The lower tray of an underwater pool cleaner hangs from its upper shell by two fasteners, one on each side. The owner opens them to empty the dirt. Heights are from the tray's downward-facing shelf; depths run inboard from the outer face of the shell's tongue.

- Tray: two holes for 3.5 mm thread-forming screws, driven from below, at 11.2 mm depth and 11 mm either side of the middle. The pocket under the shelf is 49 mm wide and reaches 18.7 mm depth. Beside it the tray's outer wall stands at 2.6 mm depth at the shelf, and at 2.9 mm depth 17 mm below it.
- Shell: the tongue is 2 mm thick and ends at height 6, with a window 30 mm wide between heights 13 and 18.5.
- Room outside the tongue: 88 mm wide, 5 mm outward with the fastener shut, from 28 below the shelf to 19.5 above it. Further out it is open, and the fastener may swing there.
- Lifting the full robot puts up to 50 N on each fastener.
- A finger opens it with 15 N at most, and it closes by pushing the halves together.
- Chlorinated water and sun; 60,000 a year.

It must hold 50 N yet open by finger, for years in chlorine. PP bears both chlorine and repeated flexing, so one moulding can be hook, hinge and button. Sun makes plain PP brittle, so the grade must be black and UV-stabilised.

The 2.5 mm face plate rocks on a web 44 mm wide, screwed under the shelf. The web thins from 1.3 mm at the plate to 1.1 mm at the screws. Pressing the lower edge, 16 mm below the web, with about 10 N bends the 8 mm of free web by some 0.15 rad. At the barb, 14 mm above the web, that is 2 mm, just enough to draw it out of the window.

In a lift the tongue pushes the barb up, which presses the web against the shelf and tips the barb further in. The screws carry little of it. Their holes are closed all round and lie 6 mm from the web's end, so the shanks still keep the latch in if the PP creeps under the heads.

Five sloping ribs above the barb let the tongue ride over it on closing. Two shallow grooves, 12 and 15 mm below the shelf, give the finger grip and show it where to press: opening takes about 14 N at the upper one and 11 N at the lower. Higher grooves would mislead it: above the web a press only locks the barb, and 8 mm below the web opening takes about 20 N instead of the 15 N allowed. A slide with two pins forms the screw holes.

The part in FreeCAD (millimetres):

```python
"""Latch. A rocker on a thin web: 10 N on its lower edge swings the barb out of the shell's tongue, and the tray's weight draws it in. The tray's wall ends its travel.
z is up from the pool's floor, with the tray's shelf at z = 40; x points outward from the robot's middle, with the tongue's outer face at x = 130.2."""

import math
import FreeCAD as App
import Part
from FreeCAD import Vector

WALL = 2.5
FINE_DRAFT = 0.55
CLEAR_D = 3.9
SIDES = (1, -1)
SEAM = 59.5
TONGUE_X = (128.2, 130.2)
CATCH_Y = 15
CATCH_Z = (53, 58.5)
LATCH_Y, LATCH_Z, LATCH_X, LATCH_SCREW = 38, 23, TONGUE_X[1], (119, 11)
LATCH_WEB_Z, LATCH_WEB, LATCH_BARB, LATCH_PLAY = 40, (44, 1.3), 2, 0.5
LATCH_TAIL = 6  # the web runs on this far behind its screws


def lean(height, angle):
    return height * math.tan(math.radians(angle))


def block(x, z, width, depth, height, draft):
    """A rib or pocket of width x depth that runs inward from x, centred on z; it narrows by the draft."""
    ends = []
    for rise in (0, height):
        less = lean(rise, draft)
        y, h = width / 2 - less, depth / 2 - less
        corners = [(y, h), (y, -h), (-y, -h), (-y, h), (y, h)]
        ends.append(Part.makePolygon([Vector(x - rise, a, z + b) for a, b in corners]))
    return Part.makeLoft(ends, True, True)


def latch_holes():
    """Closed all round, so that the screws' shanks keep the latch in when the web has crept under their heads."""
    return [Part.makeCylinder(CLEAR_D / 2, 2 * LATCH_WEB[1], Vector(LATCH_SCREW[0], t * LATCH_SCREW[1], LATCH_WEB_Z), Vector(0, 0, -1)) for t in SIDES]


x0, x1, top, barb = LATCH_X, LATCH_X + WALL, SEAM - 0.4, CATCH_Z[0] + LATCH_PLAY

latch = Part.makeBox(WALL, 2 * LATCH_Y, top - LATCH_Z, Vector(x0, -LATCH_Y, LATCH_Z))
for z, radius in ((LATCH_Z, 4), (top, 1.5)):
    latch = latch.makeFillet(radius, [e for e in latch.Edges if abs(e.Length - WALL) < 0.01 and abs(e.CenterOfMass.z - z) < 0.01])

web = block(x0, LATCH_WEB_Z - LATCH_WEB[1] / 2, *LATCH_WEB, x0 - LATCH_SCREW[0] + LATCH_TAIL, FINE_DRAFT)
latch = latch.fuse(web).removeSplitter()
latch = latch.makeFillet(0.6, [e for e in latch.Edges if abs(e.CenterOfMass.x - x0) < 0.01 and abs(e.Length - LATCH_WEB[0]) < 0.01])

catch = [Part.makeBox(LATCH_BARB, 2 * CATCH_Y - 2, 1.2, Vector(x0 - LATCH_BARB, 1 - CATCH_Y, barb))]
for y in (-12, -6, 0, 6, 12):  # its lead-in
    corners = [(x0, barb), (x0 - LATCH_BARB, barb), (x0 - LATCH_BARB, barb + 1.2), (x0, CATCH_Z[1] - 0.3), (x0, barb)]
    section = Part.Face(Part.makePolygon([Vector(x, y - 0.7, z) for x, z in corners]))
    catch.append(section.extrude(Vector(0, 1.4, 0)))
latch = latch.multiFuse(catch).removeSplitter()

for hole in latch_holes():
    latch = latch.cut(hole)
for drop in (12, 15):  # grip lines, only where a press of 15 N opens the latch
    latch = latch.cut(block(x1, LATCH_WEB_Z - drop, 24, 2, 0.6, 10))

result = latch
Part.show(result)
```
